Two parallel side shafts in a robot's wrist are each driven by a 60-tooth gear of module 1.25, at 68.75 mm centre distance. One part number should serve both shafts, at a ratio of 60:50.

Distances are from the outer face of the shaft's bearing:
- The driving gears' teeth lie at 25 to 39 mm for one shaft, and at 9 to 23 mm for the other.
- Each shaft is 17 mm in diameter and ends at 47 mm, with an M8 thread in its end and a 5 mm key from 2.5 to 27.5 mm.
- The bearing's inner ring has a face 27 mm across. A fixed plate with a 41 mm hole, and its screw heads, reach out to 8 mm.
- Beyond 45 mm the shaft's end turns in a 32 mm hole.
- Torque is 23 Nm, peak 46 Nm, reversing, in oil.
- 3,000 a year in all.

The two tooth positions suggest a gear that can be turned round. With 9 mm of hub on one side of the 14 mm teeth and 25 mm on the other, the piece is 48 mm long. One way round, its teeth lie at 9 to 23 mm; the other way, at 25 to 39 mm. Even in the nearer position they clear the plate's screw heads by about 1 mm.

The hub is 28 mm thick, so it passes the plate's 41 mm hole and turns in the 32 mm one. Both ends taper to 24 mm, so either can rest on the bearing's inner ring alone. At 48 mm the hub overhangs the shaft by 1 mm, and a screw in the shaft's end clamps gear and bearing together.

The 50 teeth have tips at 65 mm. The peak force is 46 Nm / 31.25 mm = 1,470 N. The gear is hobbed from 16MnCr5, case-hardened and ground. The bore is shrunk on with 0.035 mm of interference, and has a 5 mm keyway right through for both positions.

The part in CadQuery (millimetres):

```python
"""Side shaft gear."""

import math
import cadquery as cq

LEAD_IN = 0.5
LIGHT_PRESS = 0.011
D17 = 17 + LIGHT_PRESS  # bearing seat, k5
HUB_PRESS = 0.035
H17 = D17 - HUB_PRESS  # bore of the gear that is shrunk on that seat, R6
KEYSEAT, KEY_HIGH = 3, 5  # DIN 6885: depth in the shaft, and height
FINE_PLAY = 0.03
MODULE, TEETH = 1.25, 50
TIP = MODULE * (TEETH + 2)


def polar(r, angle):
    return r * math.cos(math.radians(angle)), r * math.sin(math.radians(angle))


def half_tooth(r):
    """Half the angle that an involute tooth of 20 degrees takes at radius r."""
    pressure = math.radians(20)
    base = MODULE * TEETH / 2 * math.cos(pressure)
    here = math.acos(min(base / r, 1))
    return (math.pi / 2 - FINE_PLAY / MODULE) / TEETH + math.tan(pressure) - pressure - math.tan(here) + here


def tooth_gaps(start, end):
    """What lies outside a spur gear's teeth; one tooth stands on +x."""
    top, root = TIP / 2 + 0.1, MODULE * (TEETH / 2 - 1.25)
    middle = (root + top) / 2

    def spot(k, side, r):
        return polar(r, 360 * k / TEETH + side * math.degrees(half_tooth(r)))

    gaps = cq.Workplane("XY", origin=(0, 0, start)).circle(top + 2).moveTo(*spot(0, -1, root))
    for k in range(TEETH):
        if k > 0:
            gaps = gaps.lineTo(*spot(k, -1, root))
        gaps = (
            gaps.threePointArc(spot(k, -1, middle), spot(k, -1, top))
            .lineTo(*spot(k, 1, top))
            .threePointArc(spot(k, 1, middle), spot(k, 1, root))
        )
    return gaps.close().extrude(end - start)


SIDE_GEAR_LONG = 48
start, end = 9, 23

# A section (radius, height) turned about z, with a lead-in on each square edge
section = [
    (12, 0),
    (14, 2),
    (14, start),
    (TIP / 2 - LEAD_IN, start),
    (TIP / 2, start + LEAD_IN),
    (TIP / 2, end - LEAD_IN),
    (TIP / 2 - LEAD_IN, end),
    (14, end),
    (14, SIDE_GEAR_LONG - 2),
    (12, SIDE_GEAR_LONG),
    (H17 / 2 + LEAD_IN, SIDE_GEAR_LONG),
    (H17 / 2, SIDE_GEAR_LONG - LEAD_IN),
    (H17 / 2, LEAD_IN),
    (H17 / 2 + LEAD_IN, 0),
]
part = cq.Workplane("XZ").polyline(section).close().revolve(360, (0, 0, 0), (0, 1, 0))
part = part.cut(tooth_gaps(start, end))

keyway = 5
top = round(H17 / 2 + KEY_HIGH - KEYSEAT + 0.3, 1)
part = part.cut(cq.Workplane("XY").box(top, keyway, SIDE_GEAR_LONG, centered=(False, True, False)))

result = part
```
